Water from a hose must stay out of a greased gearbox whose cover is taken off for service (IP65). This part seals the joint.

- It lies in a track 2 mm wide and 1.5 mm deep, cut in the housing's rim. The cover's flat face meets the rim outside the track, metal to metal. It is 2.7 mm wide from the outer edge and covers the track, which starts 0.9 mm in, but for the inner 0.2 mm.
- The track's centreline, from the motor's axis at (0, 0): a half circle of radius 18.1 on the −x side; straights at y ±18.1 to x 53.25; diagonals to (59.4, ±11.95); then a straight at x 59.4. Corners have a radius of 1.6.
- The contents are lithium grease. There is no pressure.
- 20,000 a year.

Grease and repeated opening point to a loose nitrile ring rather than a paste. It is pressed in a shut mould to the track's own path, so it lies in place while the cover is fitted.

The section is 1.2 mm wide and 2 mm high. It stands 0.5 mm proud, and the closed joint squeezes it by 0.5 / 2 = 25%.

Rubber keeps its volume, so the track must have room for the bulge. The section fills 2.4 of the track's 3.0 mm², with 0.4 mm free on each side. The rims can therefore close metal to metal, and the squeeze does not depend on how hard the screws are tightened. Squeezed, the section is 2.4 / 1.5 = 1.6 mm wide; even against the track's inner wall, 1.4 mm of it lies under the cover's face.

The part in OpenSCAD (millimetres):

```openscad
// Gasket. The motor's axis, from which the brief measures, lies here at x = -36.5.

$fn = 96;

TUBE_R = 14.5;
TUBE_SIDE = 22;
TUBE_FLANK = 7;
MOTOR_X = -36.5;
BOX_R = 20;
BOX_CORNER = 3.5;
SOCKET_WALL = 2.8;
BOX_SIDE = TUBE_SIDE + SOCKET_WALL;
TRACK_INSET = 1.9;
GASKET_W = 1.2;
GASKET_T = 2;  // squeezed by a quarter

function flank_y(grow, x) = (TUBE_R + grow) / cos(TUBE_FLANK) - x * tan(TUBE_FLANK);

// The gearbox: round about the motor, with 45 degree corners at the other end.
module box_outline(inset = 0) {
    // centres of the corner rounds
    r = BOX_R - BOX_CORNER;
    side = BOX_SIDE - BOX_CORNER;
    knee = flank_y(SOCKET_WALL - BOX_CORNER, side);
    shoulder = side - r + knee;

    hull() {
        translate([MOTOR_X, 0]) circle(BOX_R - inset);
        for (p = [[shoulder, -r], [side, -knee], [side, knee], [shoulder, r]])
            translate(p) circle(BOX_CORNER - inset);
    }
}

// A strip that runs round the gearbox's rim.
module band(width, inset = TRACK_INSET) {
    difference() {
        box_outline(inset - width / 2);
        box_outline(inset + width / 2);
    }
}

linear_extrude(GASKET_T) band(GASKET_W);
```
